When a spray gun shuts, a spring-loaded valve must trap the pressure in its hose. This part is the seat it closes on. Distances run downstream from a step in the surrounding brass body.

- Upstream of the step: 11 mm bore, 5 mm deep, its mouth widened to 11.9 mm; then an 8 mm passage.
- Downstream: a 17 mm chamber.
- A loose ring, 12.5 mm inside, 15.5 mm outside, stands from 2 to 7.5 mm, holds the seat down and needs centring.
- The valve's nose has a 60 degree head, 9.46 mm in diameter where it must stop at 2.2 mm. Just upstream of it is an O-ring, 6 mm inside, 1.5 mm cord, which must seal on the seat.
- Flow 15 l/min of water; 241 bar from downstream when shut.
- 4,000 a year.

The trapped pressure pushes the seat upstream with 95 mm² x 24.1 MPa = 2.3 kN. A 15.5 mm flange, 2 mm thick, takes this on the body's step at about 30 MPa, which brass bears easily.

I turn the seat from 304 stainless, as the valve strikes it at each closing. A 60 degree cone matches the valve's head. It is 9.46 mm wide at 2.2 mm, so head and O-ring land together, and it runs down to a 6 mm bore. There the water moves at 250 cm³/s / 28 mm² = 8.9 m/s.

The 10.95 mm nose carries its own 1.5 mm O-ring in a groove 1.2 mm deep, squeezed 20 %, with 1.3 mm of wall left underneath. On the other side a short 12.4 mm spigot, 1 mm high, centres the loose ring.

The model, in CadQuery:

```python
"""Check seat."""

import math
import cadquery as cq

PLAY = 0.05
CHECK_SEAT_D = 11
CHECK_FLANGE = 15.5
CHECK_BORE = 6
CHECK_GROOVE = (-3.6, -1.5)
CHECK_CONE = (-0.8, 3)
COLLAR_BORE = 12.5


def slope(degrees):
    return math.tan(math.radians(degrees))


def groove(root, start, end):
    return (
        cq.Workplane("XY", origin=(0, 0, start))
        .circle(root / 2 + 6)
        .circle(root / 2)
        .extrude(end - start)
    )


def check_cone(z):
    """The diameter of the check seat's 60 degree cone."""
    return CHECK_BORE + 2 * (z - CHECK_CONE[0]) * slope(30)


start, end = CHECK_CONE
cone = cq.Solid.makeCone(
    CHECK_BORE / 2, check_cone(end) / 2, end - start, cq.Vector(0, 0, start), cq.Vector(0, 0, 1)
)

result = (
    cq.Workplane("XY")
    .circle(CHECK_FLANGE / 2)
    .extrude(2)
    # centres the collar
    .faces(">Z")
    .workplane()
    .circle((COLLAR_BORE - 0.1) / 2)
    .extrude(end - 2)
    .faces(">Z")
    .edges()
    .chamfer(0.2)
    .faces("<Z")
    .workplane()
    .circle((CHECK_SEAT_D - PLAY) / 2)
    .extrude(4.8)
    .faces("<Z")
    .edges()
    .chamfer(0.3)
    .cut(groove(CHECK_SEAT_D - 2.4, *CHECK_GROOVE))
    .faces(">Z")
    .workplane()
    .hole(CHECK_BORE)
    .cut(cq.Workplane(obj=cone))
)
```
